The main switch of a floating pool robot sits on its stern, where a knock could turn the robot off. A guard must prevent that, and show the owner where the switch is.

Datum: the switch's axis on the outer face of the stern wall; x to the right, y up, z outward.

- Wall: 2.8 mm thick, with a 12.2 mm hole at the datum and a 3.3 mm hole at (−19, 6).
- Switch: M12 thread 12 mm long, tightened by a nut 4 mm thick inside the wall. Its head is 16 mm square and stands 4 mm above its seat; the button on it is 13.5 mm square.
- A fingertip must still press the button.
- The guard must not turn when the nut is tightened, nor hold water round the switch.
- Sun, chlorinated splashes; 20,000 a year.

The switch can clamp its own guard, so no extra screws are needed. A 2 mm floor lies between switch head and wall. With the wall and nut that uses 8.8 mm of the 12 mm thread.

The frame is 7 mm high. The button ends at 6 mm, so a flat object meets the frame first, while a fingertip enters the 17 mm wide pocket. The pocket runs on below the switch and opens at its lower right, where water drains out.

A 3 mm peg on the back enters the wall's small hole and stops the guard from turning.

ASA holds a bright colour in the sun. Injection moulding gives frame, peg and pocket in one shot. The thick parts of the frame are hollowed from behind to leave a 2 mm skin, so they do not sink. Only over the peg, 3.2 mm thick at its root, can the face show a slight dimple, which does no harm. Four shallow grooves mark the face.

Without an outlet, water that creeps in along the wall stands in the hollow's two legs, left and right of the switch, up to 0.9 ml in all. So each leg has a notch in the back, 3 mm wide and 2 mm deep, at its lowest edge. The left one leads down and out of the frame. Below the right leg lies the pocket's floor, only 2 mm thick, which such a notch would cut through, so the right one leads out through the frame's side.

CAD program (CadQuery, mm):

```python
"""Switch guard. The yellow guard round the main switch; z stands out of the stern."""

from math import atan2, cos, radians, tan
import cadquery as cq

WALL = 2.8
THIN = 2
LEAST_DRAFT = 0.6
PANEL_THREAD = 12
YELLOW = [(-27, -5), (-10.8, -5), (-10.8, -19), (10, -19), (10, -9), (18, -4), (18, 17), (-27, 17)]
GUARD_HOLLOW = [(-25, -3, 1), (-10.7, -3, 1), (-10.7, 11.2, 1), (10.7, 11.2, 1), (10.7, -2.6, 1), (16, -2.6, 1), (16, 15, 1), (-25, 15, 1)]
GUARD_GROOVES = (-22, -17, -12.5, 13.5)
GUARD_DRAINS = [(-19.5, -16.5, -6, -2), (14, 19, -2.8, 0.2)]  # x0, x1, y0, y1: left leg drains downward, right leg sideways


def outline(points, z, grow=0):
    """A closed outline at height z through counterclockwise corners (x, y, radius), moved outward by grow."""
    spots, ends, edges = [cq.Vector(x, y, z) for x, y, _ in points], [], []
    for i, (_, _, radius) in enumerate(points):
        come = (spots[i] - spots[i - 1]).normalized()
        go = (spots[(i + 1) % len(spots)] - spots[i]).normalized()
        turn = atan2(come.cross(go).z, come.dot(go))
        out = cq.Vector((come + go).y, -(come + go).x, 0).normalized()
        corner, hand = spots[i] + out * (grow / cos(turn / 2)), 1 if turn > 0 else -1
        r = max(radius + hand * grow, 0.3) if radius else 0
        lead = r * tan(abs(turn) / 2)
        ends.append((corner - come * lead, corner - out * (hand * r * (1 / cos(turn / 2) - 1)), corner + go * lead))
    for (a, middle, b), (following, _, _) in zip(ends, ends[1:] + ends[:1]):
        if (a - b).Length > 1e-6:
            edges.append(cq.Edge.makeThreePointArc(a, middle, b))
        if (b - following).Length > 1e-6:
            edges.append(cq.Edge.makeLine(b, following))
    return cq.Wire.assembleEdges(edges)


def slope(angle):
    return tan(radians(angle))


def prism(points, start, end, draft):
    """The outline raised from start to end along z; it narrows by the draft."""
    return cq.Solid.makeLoft([outline(points, start), outline(points, end, -(end - start) * slope(draft))], True)


def post(at, d, start, end, draft):
    """A round boss, d across at start; it narrows by the draft."""
    high = end - start
    return cq.Solid.makeCone(d / 2, d / 2 - high * slope(draft), high, cq.Vector(*at, start), cq.Vector(0, 0, 1))


def rect(x0, x1, y0, y1, r=0):
    return [(x0, y0, r), (x1, y0, r), (x1, y1, r), (x0, y1, r)]


def pad(x, y, wide, long, r=0):
    return rect(x - wide / 2, x + wide / 2, y - long / 2, y + long / 2, r)


PEG = (-19, 6)

shape = [(*p, 1.5) for p in YELLOW]
guard = (
    cq.Workplane(obj=prism(shape, 0, 7, 2))
    .faces(">Z")
    .edges()
    .fillet(0.6)
    .cut(cq.Workplane(obj=prism(rect(-8.5, 8.5, -16.5, 9, 1), THIN, 8, -2)))
    .cut(cq.Workplane(obj=prism(rect(6, 20, -16.5, -5), THIN, 8, -2)))
    .cut(cq.Workplane(obj=prism(GUARD_HOLLOW, 0, 5, 2)))
)
for drain in GUARD_DRAINS:  # notches in the back let water out of the hollow
    guard = guard.cut(cq.Workplane(obj=prism(rect(*drain), 0, 2, 2)))
for x in GUARD_GROOVES:
    guard = guard.cut(cq.Workplane(obj=prism(pad(x, 6, 1.2, 17), 6.4, 8, -5)))
guard = guard.union(cq.Workplane(obj=post(PEG, 3, -WALL, 5.5, -LEAST_DRAFT)))  # peg against turning
guard = guard.cut(cq.Workplane("XY").circle(PANEL_THREAD / 2 + 0.1).extrude(5, both=True))

result = guard
```
